This plate closes the top of a rover's low nose and carries the foot of its robot arm. One is needed a year, for dusty outdoor use.

Datum: the middle of the front edge. The plate lies on the upper edges of 3 mm walls in 5052 aluminium and becomes part of that hull. The front wall is 196 mm wide. From its ends two walls run back at 45° until the hull is 356 mm wide, 80 mm behind the datum. Straight sides follow to a sloping wall, whose foot is 126 mm behind the datum.

The arm's axis stands 65 mm behind the datum. Its foot is a 112 mm flange with six M6 screws from above on an 86 mm circle, the first one straight to the side. A 47 mm bearing lies flush with the flange's underside; its turning inner ring is 32 mm across, and a 30 mm washer and screw head hang below it. The arm tilts the foot with up to 50 N m in any direction.

The plate has to become one with 5052 walls, so I cut it from 3 mm 5052-H32 sheet by laser and weld it to them. Its outline follows their outer faces: 196 mm at the front, 45° cheeks, 356 mm behind. It needs no bends.

The tilting moment pulls the worst foot screw with about 4 × 50 / (6 × 0.086) = 390 N. Three millimetres of soft sheet hold only three M6 threads. So the six holes are 8.7 mm, for steel clinch nuts pressed in from below; the screws then go in from above without anyone holding a nut inside the nose.

The centre hole is 40 mm. That clears the 30 mm washer and the 32 mm inner ring, yet leaves a 3.5 mm ledge under the bearing's 47 mm outer ring, which keeps it in its seat.

Six 3 mm holes stand in a row along the front edge.

CAD program (build123d, mm):

```python
"""Nose deck.

The origin lies 200 mm behind the middle of the front edge, on the underside; x runs across, y to the rear, z up.
"""

import math
from types import SimpleNamespace as Size
from build123d import *

X = Vector(1, 0, 0)
Z = Vector(0, 0, 1)
CUT = Mode.SUBTRACT
BOTH = (1, -1)


def sin(degrees):
    return math.sin(math.radians(degrees))


def cos(degrees):
    return math.cos(math.radians(degrees))


def tan(degrees):
    return math.tan(math.radians(degrees))


def ring(pcd, count, first=0):
    """Points on a bolt circle."""
    return [(pcd / 2 * cos(first + 360 * k / count), pcd / 2 * sin(first + 360 * k / count)) for k in range(count)]


CLINCH = Size(thread=6, shank=8.7, sunk=0.9, d=11, high=4)
SHEET = 3.04
ARM = Size(base_y=-135, shoulder=173, upper=360, fore=172, wrist=112, offset=4, lean=29)
HULL = Size(half=178, front=-200, nose_half=98, step_foot=-74, step_top=-42, rear=272, bottom=-43, nose_top=14, top=60,
            rise_at=100, rise=35, shelf=5, radius=4.5)
HULL.cheek = HULL.front + HULL.half - HULL.nose_half  # where the 45 degree nose meets the side
HULL.inner = HULL.half - SHEET
HULL.shelf_at = HULL.rise_at + (HULL.shelf - HULL.bottom) / tan(HULL.rise)
HULL.nose_high = HULL.nose_top - HULL.bottom
HULL.nose_long = (HULL.half - HULL.nose_half - SHEET) * math.sqrt(2)
HULL.step_long = math.hypot(HULL.step_top - HULL.step_foot, HULL.top - HULL.nose_top)
NOSE_HOLE = 40  # for the washer and screw head under the arm's bearing
NOSE_ROW = Size(d=3, y=-191, xs=(38, 60, 82))  # small holes along the nose deck's front edge
TOWER = Size(flange=112, flange_high=6, d=70, high=44, bore=41, foot_pcd=86, top_pcd=59, skirt_pcd=102, dowel=(6, 14))


def facing(origin, z, x=None):
    """A place whose z points the given way."""
    return Location(Plane(origin=origin, z_dir=z, x_dir=x) if x is not None else Plane(origin=origin, z_dir=z))


def outline(points, radius=0):
    """A sketch through the points, its corners rounded."""
    area = sum(a[0] * b[1] - b[0] * a[1] for a, b in zip(points, points[1:] + points[:1]))
    face = Face(Wire.make_polygon(points if area > 0 else points[::-1]))
    return face.fillet_2d(radius, face.vertices()) if radius else face


def circles(d, points, mode=CUT):
    with Locations(*points):
        Circle(d / 2, mode=mode)


def drill(holes):
    cutters = [Solid.make_cylinder(d / 2, depth, Plane(hole.at, z_dir=hole.along))
               for hole in holes for d, depth in ((hole.d, hole.depth), (hole.tap, hole.thread)) if d]
    add(cutters, mode=CUT)


NEUTRAL = 0.43


def allowance(angle, radius, thickness):
    return math.radians(abs(angle)) * (radius + NEUTRAL * thickness)


def fold(part, bend, thickness):
    """Folds a flange of the sheet being built."""
    line = Vector(bend.end) - Vector(bend.start)
    place = facing(bend.start, Z, line)
    half = allowance(bend.angle, bend.radius, thickness) / 2
    zone = Solid.make_box(line.length, 2 * half, thickness, Plane((0, -half, 0)))
    hinge = Axis((0, -half, thickness + bend.radius if bend.angle > 0 else -bend.radius), X if bend.angle > 0 else -X)
    halves = (place.inverse() * part.part).cut(zone).solids()
    flange, fixed = sorted(halves, key=lambda solid: not solid.is_inside((line.length / 2, half + 0.1, thickness / 2)))
    knee = Solid.revolve(zone.faces().sort_by(Axis.Y)[0], abs(bend.angle), hinge)
    add(place * fixed.fuse(knee, flange.translate((0, -2 * half, 0)).rotate(hinge, abs(bend.angle))), mode=Mode.REPLACE)


def symmetric(half):
    return half + [(-x, y) for x, y in reversed(half)]


ARM_FOOT = [(x, y + ARM.base_y) for x, y in ring(TOWER.foot_pcd, 6)]


def nose_deck_blank():
    with BuildSketch() as sketch:
        add(outline(symmetric([(HULL.nose_half, HULL.front), (HULL.half, HULL.cheek), (HULL.half, HULL.step_foot)])))
        circles(NOSE_HOLE, [(0, ARM.base_y)])
        circles(CLINCH.shank, ARM_FOOT)
        circles(NOSE_ROW.d, [(side * x, NOSE_ROW.y) for side in BOTH for x in NOSE_ROW.xs])
    return sketch.sketch


flat = nose_deck_blank()
thickness = SHEET
holes = ()
bends = ()

with BuildPart() as part:
    extrude(flat, amount=thickness, dir=Z)
    if holes:
        drill(holes)
    for bend in reversed(bends):
        fold(part, bend, thickness)

result = part.part
```
